This cover closes a small toy gearbox and steadies what runs in it. Datum: x from the toy's centre plane, y rearward, z from the ground; mm. Axes run along x, given as (y, z).

- Case rim at x -5.75: y -10.7 to 12.7, z 26.4 to 49.9, wall 1.1. Its corners have a radius of 2.4, but 7.0 at the lower rear, where the gearbox swings into the toy's shell. Holes for 1.7 tapping screws at (-8.3, 28.8) and (10.3, 47.5).
- Free ends of steel pins, which may lie 0.1 off place: first, 0.8 at (-3.89, 39.07), and second, 0.8 at (-0.69, 33.29), both to x -6.9; third, 1.0 at (5.81, 34.44), to x -5.1. A drop puts up to 20 N on the third.
- Their gears need end stops near x -5.5, -3.5 and -1.5.
- Motor at (-6.47, 45.14): its nose stops at x -3.8; its shaft spins out to x -7.8.
- Crank hub, 4.0, at (2.80, 41.20). Its disc, 4.8 in radius, starts at x -7.05, and a leg at x -8.6.
- 50,000 a year.

Three pins in three close holes would bind as soon as the mouldings differ by a few hundredths. So only the third pin, which carries the most, gets a close hole of 1.02 mm. The second gets a slot, 0.82 wide and 1.1 long, that points at the third; its flanks still take the tooth force. The first has a hole of 1.1 mm, with room all round. All three are funnelled, because the cover goes on blind.

Posts of 1.2 mm stop the second and third gears 0.1 mm from their back faces, and the first runs against its pin's boss. Two more posts meet the motor's nose, and a 3 mm window lets its shaft through.

The plate is 1.1 mm thick, in ABS, moulded with a straight pull along the axes. Four tongues 1.2 mm high locate it inside the case's rim, and two screws hold it. The outer pin bosses end at x -7.9, short of the leg and beside the crank's disc.

The model, in CadQuery:

```python
"""Gear cover."""

import math
import cadquery as cq

WALL = 1.2
DRAFT = 1.0
FINE_DRAFT = 0.6  # posts and inner bosses; holes and slots are straight behind their lead-ins
GAP = 0.2  # end float
LEAD_IN, FUNNEL = 0.3, 0.6
CRANK_Y = 2.8
CRANK_Z = 41.2
CRANK_HUB = 4.0
CRANK_PLAY = 0.12
BORE_SHIFT = 0.04  # toward the third gear, as the robot's weight lifts the shaft in its bores
MODULE = 0.3
LAST_MODULE = 0.4
PINION_TEETH, WHEEL_TEETH, OUTPUT_TEETH = 9, 35, 28
THIRD_FACE = 2.0
FACE = 1.3
FIRST_LAYER, LAYER_GAP = -5.5, 0.7
COLLAR_LONG = 0.4
BEARINGS = (-66, 190, 119, 113)  # from each axis to the next
GEAR_PIN = 0.8
GEAR_PIN_X = -6.9
THIRD_PIN = 1.0
THIRD_PIN_X = -5.1
PIN_PLAY = 0.02
PIN_ROOM = 0.3  # along the second gear's slot in the cover, and all round the first gear's pin: centres scatter by 0.11 each way
PIN_BOSS = 2.8
PIN_FLOOR = 0.8
THRUST_POST, THRUST_R, MOTOR_STOP_R = 1.2, 1.6, 2.6
MOTOR_X = -3.8
SHAFT_WINDOW = 3.0
CASE_HALF, CASE_WALL = 6.85, 1.1
CASE_FRONT, CASE_REAR, CASE_BOTTOM, CASE_TOP = -10.7, 12.7, 26.4, 49.9
CASE_CORNER, CASE_HEEL = 2.4, 7.0  # the large corner lets it swing into the shell
CASE_CLEAR = 1.9
CASE_INNER = CASE_HALF - CASE_WALL
TONGUE_HIGH, TONGUE_IN = 1.2, CASE_WALL + WALL / 2 + 0.01  # they fit the case closely at their roots
TONGUES = [(CASE_FRONT + TONGUE_IN, 32.1, WALL, 2), (CASE_REAR - TONGUE_IN, 41, WALL, 6),  # y, z, length, height
           (1, CASE_TOP - TONGUE_IN, 8, WALL), (-4.6, CASE_BOTTOM + TONGUE_IN, 2, WALL)]
CASE_SCREWS = [(CASE_FRONT + CASE_CORNER, CASE_BOTTOM + CASE_CORNER), (CASE_REAR - CASE_CORNER, CASE_TOP - CASE_CORNER)]


def step(at, length, angle):
    return at[0] + length * math.cos(math.radians(angle)), at[1] + length * math.sin(math.radians(angle))


AXES = [(CRANK_Y, CRANK_Z)]
for (module, teeth), bearing in zip([(LAST_MODULE, OUTPUT_TEETH)] + 3 * [(MODULE, WHEEL_TEETH)], BEARINGS):
    AXES.append(step(AXES[-1], module * (teeth + PINION_TEETH) / 2, bearing))
GEAR_X = [FIRST_LAYER]  # the back face of each wheel, in the same order
for face in (FACE, FACE, THIRD_FACE):
    GEAR_X = [GEAR_X[0] + face + LAYER_GAP] + GEAR_X
CRANK_BORE = step(AXES[0], BORE_SHIFT, BEARINGS[0])


def at_x(x):
    """Workplane with (y, z) as seen from the left; it extrudes toward +x."""
    return cq.Workplane("YZ", origin=(x, 0, 0))


def post(x, places, d, length, taper=FINE_DRAFT):
    """Round bosses, pins or cored holes of diameter d from x."""
    return at_x(x).pushPoints(places).circle(d / 2).extrude(length, combine=False, taper=taper)


def socket(body, x, places, d, depth, lead_in=LEAD_IN):
    """Holes with a lead-in."""
    return (
        body
        .cut(post(x, places, d, depth, 0))
        .cut(post(x, places, d + lead_in, math.copysign(lead_in, depth), 30))
    )


case_outline = (
    cq.Sketch()
    .push([((CASE_FRONT + CASE_REAR) / 2, (CASE_BOTTOM + CASE_TOP) / 2)])
    .rect(CASE_REAR - CASE_FRONT, CASE_TOP - CASE_BOTTOM)
    .reset()
    .vertices("<X or >Y")
    .fillet(CASE_CORNER)
    .reset()
    .vertices(">X and <Y")
    .fillet(CASE_HEEL)
    .reset()
)

inner, mouth = -CASE_INNER, GEAR_X[2] - COLLAR_LONG
cover = at_x(inner).placeSketch(case_outline).extrude(-CASE_WALL, taper=DRAFT)
for k in (1, 2):  # thrust posts, on the side away from the next wheel
    cover = cover.union(
        post(inner, [step(AXES[k], -THRUST_R, BEARINGS[k])], THRUST_POST, GEAR_X[k] - GAP / 2 + CASE_INNER)
    )
motor_stops = [step(AXES[4], MOTOR_STOP_R, BEARINGS[3] + turn) for turn in (-90, 90)]
cover = cover.union(post(inner, motor_stops, THRUST_POST, MOTOR_X + CASE_INNER))  # the motor's stops
for y, z, along, up in TONGUES:  # they locate it in the case
    cover = cover.union(at_x(inner).center(y, z).rect(along, up).extrude(TONGUE_HIGH, combine=False, taper=15))

# Funnelled blind seats for the pins' free ends. Only the third gear's is a close hole. The second gear's is a slot that points at it,
# whose flanks take the teeth's force. The first gear's pin, 5 diameters deep in the case and lightly loaded, has room all round.
face, deep = GEAR_X[3] - GAP / 2, GEAR_PIN_X - GEAR_X[3] - GAP / 2
cover = (
    cover
    .union(post(-CASE_HALF, AXES[2:4], PIN_BOSS, GEAR_PIN_X - GAP - PIN_FLOOR + CASE_HALF, 15))
    .union(post(inner, AXES[2:4], PIN_BOSS, GEAR_X[3] - GAP / 2 + CASE_INNER))
)
cover = socket(cover, face, [AXES[3]], GEAR_PIN + PIN_ROOM, deep)
for wider, long, taper in ((0, deep, 0), (FUNNEL, -FUNNEL, 30)):
    cover = cover.cut(
        at_x(face)
        .center(*AXES[2])
        .slot2D(GEAR_PIN + PIN_ROOM + wider, GEAR_PIN + PIN_PLAY + wider, BEARINGS[1])
        .extrude(long, combine=False, taper=taper)
    )
cover = cover.union(post(inner, [AXES[1]], PIN_BOSS, mouth + CASE_INNER))
cover = socket(cover, mouth, [AXES[1]], THIRD_PIN + PIN_PLAY, THIRD_PIN_X - GAP - mouth, lead_in=FUNNEL)
cover = cover.cut(post(-CASE_HALF, CASE_SCREWS, CASE_CLEAR, CASE_WALL, 0))
cover = cover.cut(post(-CASE_HALF, [AXES[4]], SHAFT_WINDOW, CASE_WALL, 0))  # the motor's shaft runs out through it
cover = socket(cover, -CASE_HALF, [CRANK_BORE], CRANK_HUB + CRANK_PLAY, CASE_WALL)

result = cover
```
